One of these carries each side of a 51 kg spraying drone on the ground. Origin: the floor under the aircraft's centre, x to the side, y fore and aft, z up.

Its ends enter two frame sockets, bore 25.25 mm and 40 mm deep, which bottom at (114, ±226, 556). They slope down and outward at 32 degrees, at 45 degrees in plan. An M5 bolt crosses each, 20 mm from the bottom. Clamps for 25 mm round stock grip it upright at (283, ±395), from z = 327 to 377, with an M5 bolt through the middle. All bolts lie level, square to the socket's direction in plan. The sockets are loose pieces: they are pushed onto the tube's ends first, then screwed up under the frame.

Two foam feet, 45 mm across and 118 mm long, slide on and centre at y = ±236. Folded arms hang inside and must stay clear. Allow 375 N upward at each foot in a hard landing. Outdoor use, chemicals. Quantity: 200 yearly.

Sockets, clamps and feet all want the same round section, so one continuous tube does the job without joints. It is 6061, 25 mm outside with a 2 mm wall, bent in the T4 temper, then aged to T6, drilled in a jig and anodised.

Six bends share one radius of 50 mm, twice the tube's diameter, so one bending tool makes them all. From each socket the tube runs out to the upright at (283, ±395). Toward z = 104 it turns inward and reaches the ground run at y = ±318. That leaves straight tube inside both feet, with its axis 22.5 mm up, half a foot's thickness. The whole hoop stays outside the hanging arms.

The hardest-worked place is the clamp's bolt hole. There 375 N acts 159 mm away, and about 650 mm³ of section modulus remains: 92 MPa, against a yield of about 276. The four cross holes are 5.5 mm, for M5 bolts.

The model, in CadQuery:

```python
"""Hoop."""

import math
import cadquery as cq

CLEAR = {3: 3.4, 4: 4.5, 5: 5.5, 6: 6.6}
HOOP_X, HOOP_Y, HOOP_D, HOOP_WALL, BEND_R = 283, 395, 25, 2, 50
PAD_D = 45
SKID_Z, SKID_Y, SHIN_Z, KNEE_Z, THIGH_Z, LEG_SLOPE = PAD_D / 2, 318, 104, 352, 407, 32
KNEE_U, LEG_V = (HOOP_X + HOOP_Y) / math.sqrt(2), (HOOP_Y - HOOP_X) / math.sqrt(2)
LEG_L = 282
SOCKET_DEPTH = 40


def diagonal(u, v):
    return (u - v) / math.sqrt(2), (u + v) / math.sqrt(2)


def rod(d, at, along, length):
    return cq.Workplane(cq.Plane(at, normal=along)).circle(d / 2).extrude(length)


def bent_path(points, r):
    points = [cq.Vector(*p) for p in points]
    edges, start = [], points[0]
    for before, corner, after in zip(points, points[1:], points[2:]):
        way_in, way_out = (corner - before).normalized(), (after - corner).normalized()
        setback = r * math.tan(way_in.getAngle(way_out) / 2)
        bend_start, bend_end = corner - way_in * setback, corner + way_out * setback
        edges.append(cq.Edge.makeLine(start, bend_start))
        edges.append(cq.Edge.makeTangentArc(bend_start, way_in, bend_end))
        start = bend_end
    edges.append(cq.Edge.makeLine(start, points[-1]))
    return cq.Wire.assembleEdges(edges)


def bent_tube(points, d, wall, r):
    along = cq.Vector(*points[1]) - cq.Vector(*points[0])
    return (
        cq.Workplane(cq.Plane(points[0], normal=along))
        .circle(d / 2)
        .circle(d / 2 - wall)
        .sweep(bent_path(points, r), transition="transformed")
    )


LEG_WAY = cq.Vector(-math.cos(math.radians(LEG_SLOPE)), 0, math.sin(math.radians(LEG_SLOPE)))  # from the clamp up to the socket; here x runs outward along the socket's direction in plan
LEG_TOP = cq.Vector(KNEE_U, 0, THIGH_Z) + LEG_WAY * LEG_L
LEG_BOLT = LEG_TOP - LEG_WAY * (SOCKET_DEPTH / 2)
HOOP_HALF = [(*diagonal(LEG_TOP.x, LEG_V), LEG_TOP.z), (HOOP_X, HOOP_Y, THIGH_Z), (HOOP_X, HOOP_Y, SHIN_Z), (HOOP_X, SKID_Y, SKID_Z)]
HOOP_PATH = [(x, -y, z) for x, y, z in HOOP_HALF] + HOOP_HALF[::-1]


def cross_hole(u, z, d, sx, sy):
    (x, y), (a, b) = diagonal(u, LEG_V + d / 2), diagonal(0, -1)
    return rod(CLEAR[5], (sx * x, sy * y, z), (sx * a, sy * b, 0), d)


def make_hoop():
    hoop = bent_tube(HOOP_PATH, HOOP_D, HOOP_WALL, BEND_R)
    for s in (-1, 1):
        for u, z in ((LEG_BOLT.x, LEG_BOLT.z), (KNEE_U, KNEE_Z)):
            hoop = hoop.cut(cross_hole(u, z, HOOP_D, 1, s))
    return hoop


result = make_hoop()
```
